- One of two identical levers of a hand seamer. Squeezing them spreads the jaws' tails.
- Datum: the handles' shared pivot, a 5.85 mm pin along y. z points to the jaws, x outward. The other handle is turned half a turn about z, and their pivot ears share the pin.
- Jaw tail: 11.1 mm wide, ending within 7 mm of its 5.85 mm pin at x 11.8, z 13.5. It turns about 18 degrees against the handle.
- A spring coil, 15.1 mm across and 11 mm long, sits on the shared pin. Its 2.5 mm wire leg presses outward on the handle from z −18 to −24, at about x 25.
- Load: 300 N at z −100, giving 2.2 kN at the jaw pin and 2.5 kN at the shared pin.
- A soft grip is pushed on from the rear, from about z −47, and must stay on.
- Rain and grit; 40,000 a year.

A channel open towards the other handle suits everything here: its walls become ears for both pins, and its back takes the spring's leg. I blank it from 2 mm C45, fold it, pierce the holes in line, then harden and zinc plate it.

Outside width is 15.6 mm, which leaves 11.6 mm between the walls for the tail and the coil. From 8 mm ahead of the pivot the back is cut away, making a fork for the tail.

Two identical handles must interleave at the shared pin. One ear therefore steps out by 2.25 mm, the sheet plus 0.25 mm of play. An inward step would lock the channel on its punch.

Bending is worst about 31 mm behind the pivot: 300 N × 69 mm = 20.7 N·m, or roughly 165 MPa.

Along the rear, three barbs 1.4 mm high on each open edge hold the grip.

The model, in CadQuery:

```python
"""Handle. Origin: the handle pivot."""

from math import atan2, degrees, radians, tan
import cadquery as cq

LINK_X, LINK_RISE = 11.8, 13.5  # link rivets, from the handle pivot
TAIL_L = 24
PIN_HOLE = 6
SIDE_PLAY = 0.25
SHEET, HANDLE_W, HANDLE_L = 2, 15.6, 134
EAR_R, EAR_FLAT, EAR_RAMP = 7.7, 8.1, 4.2
EAR_STEP = SHEET + SIDE_PLAY  # one pivot ear steps outward, as an inward step would lock the channel on its punch
BACK_X, BACK_TOP, BACK_LEAN = 23.8, 8, 8.5
FLAT_END, ROUND_START, KNEE_Z = -7, -13, -31
HEAD_R, SHANK_R = 5, 7  # the back's corners, beside the flat and where it has run out
TANG_LEAN, TANG_TAPER, EDGE_LEAN = 3.7, 0.6, 6.9  # inside the grip
EDGE_X, GULLET_X = 15, 9.6
BARBS, BARB_Z, BARB_PITCH, BARB_H, BARB_L = 3, -85, 16, 1.4, 7  # they keep the grip on
TAB_X, TAB_TOP, TAB_END = 3.4, -16, -26  # the tabs lie flush with the walls, as stepped inward they would trap the punch


def slope(angle):
    return tan(radians(angle))


def rounded(*corners):
    """A sketch through corners (u, v) or (u, v, radius)."""
    points = [c[:2] for c in corners]
    outline = cq.Sketch().polygon([*points, points[0]])
    for u, v, radius in (c for c in corners if len(c) == 3):
        outline = outline.vertices(cq.selectors.NearestToPointSelector((u, v, 0))).fillet(radius).reset()
    return outline


def both_sides(*corners):
    """Corners on the +v side, followed by their mirror images."""
    return [*corners, *[(c[0], -c[1], *c[2:]) for c in reversed(corners)]]


def back_x(z):
    """The outside of the handle's back."""
    return BACK_X - max(z, KNEE_Z) * slope(BACK_LEAN) + max(KNEE_Z - z, 0) * slope(TANG_LEAN)


def edge_x(z):
    """The handle's open edge, behind the tabs."""
    return EDGE_X + (TAB_END - z) * slope(EDGE_LEAN)


def channel_rows():
    """Sections of the handle: z, half width, outside corner radius."""
    half, end = HANDLE_W / 2, -HANDLE_L - 2
    narrow = half - (KNEE_Z - end) * slope(TANG_TAPER)
    return [(LINK_RISE + EAR_R + 2, half, HEAD_R), (FLAT_END, half, HEAD_R), (ROUND_START, half, SHANK_R), (KNEE_Z, half, half - 0.5), (end, narrow, narrow - 0.5)]


def channel(inset):
    """All that lies within the handle's outer face (inset 0) or inner face (inset SHEET)."""
    sections = [
        rounded(*both_sides((-EAR_R - 2, half - inset), (back_x(z) - inset, half - inset, radius - inset)))
        .moved(cq.Location(cq.Vector(0, 0, z)))
        for z, half, radius in channel_rows()
    ]
    return cq.Workplane("XY").placeSketch(*sections).loft(ruled=True)


def stepped_channel(inset):
    """The channel with the step of one pivot ear."""
    wall, mouth = HANDLE_W / 2 - inset, -EAR_R - 2
    ear = EAR_FLAT + (SHEET - inset) * tan(atan2(EAR_STEP, EAR_RAMP) / 2)
    width = 2 * (ear + EAR_RAMP)
    step = (
        cq.Workplane("ZX", origin=(mouth / 2, wall, 0))
        .slot2D(width - mouth, width, 90)
        .extrude(EAR_STEP, taper=degrees(atan2(EAR_RAMP, EAR_STEP)))
    )
    return channel(inset).union(step)


def handle_outline():
    """The handle from the side, in x and z, without the round ears."""
    lean, outside = (TAB_TOP - TAB_END) / 2 * slope(BACK_LEAN), back_x(-HANDLE_L) + 1
    barbs = [corner for z in (BARB_Z - k * BARB_PITCH for k in range(BARBS))
             for corner in ((edge_x(z), z, 0.5), (edge_x(z) - BARB_H, z - 0.5, 0.6), (edge_x(z - BARB_L), z - BARB_L))]
    return rounded((LINK_X - EAR_R, LINK_RISE), (LINK_X - EAR_R, EAR_R, 1.2), (0, EAR_R), (0, -EAR_R), (GULLET_X, -EAR_R, 4), (GULLET_X, TAB_TOP + 0.5, 3.8),
                   (TAB_X - lean, TAB_TOP - 0.5, 2), (TAB_X + lean, TAB_END, 2), (EDGE_X, TAB_END, 5.5), *barbs, (edge_x(-HANDLE_L), -HANDLE_L, 2),
                   (outside, -HANDLE_L), (outside, BACK_TOP), (LINK_X + EAR_R + 0.3, BACK_TOP, 1.5), (LINK_X + EAR_R, LINK_RISE))


pivots = [(0, 0), (LINK_X, LINK_RISE)]
side = (
    cq.Workplane("XZ", origin=(0, HANDLE_W, 0))
    .placeSketch(handle_outline())
    .extrude(2 * HANDLE_W)
    .pushPoints(pivots)
    .circle(EAR_R)
    .extrude(2 * HANDLE_W)
    .pushPoints(pivots)
    .circle(PIN_HOLE / 2)
    .extrude(2 * HANDLE_W, combine="cut")
)

# fork for the jaw's tail
fork = cq.Workplane("XY", origin=(BACK_X, 0, BACK_TOP)).box(BACK_X, HANDLE_W - 2 * SHEET, TAIL_L, centered=(True, True, False))

handle = stepped_channel(0).cut(stepped_channel(SHEET)).intersect(side).cut(fork)

result = handle
```
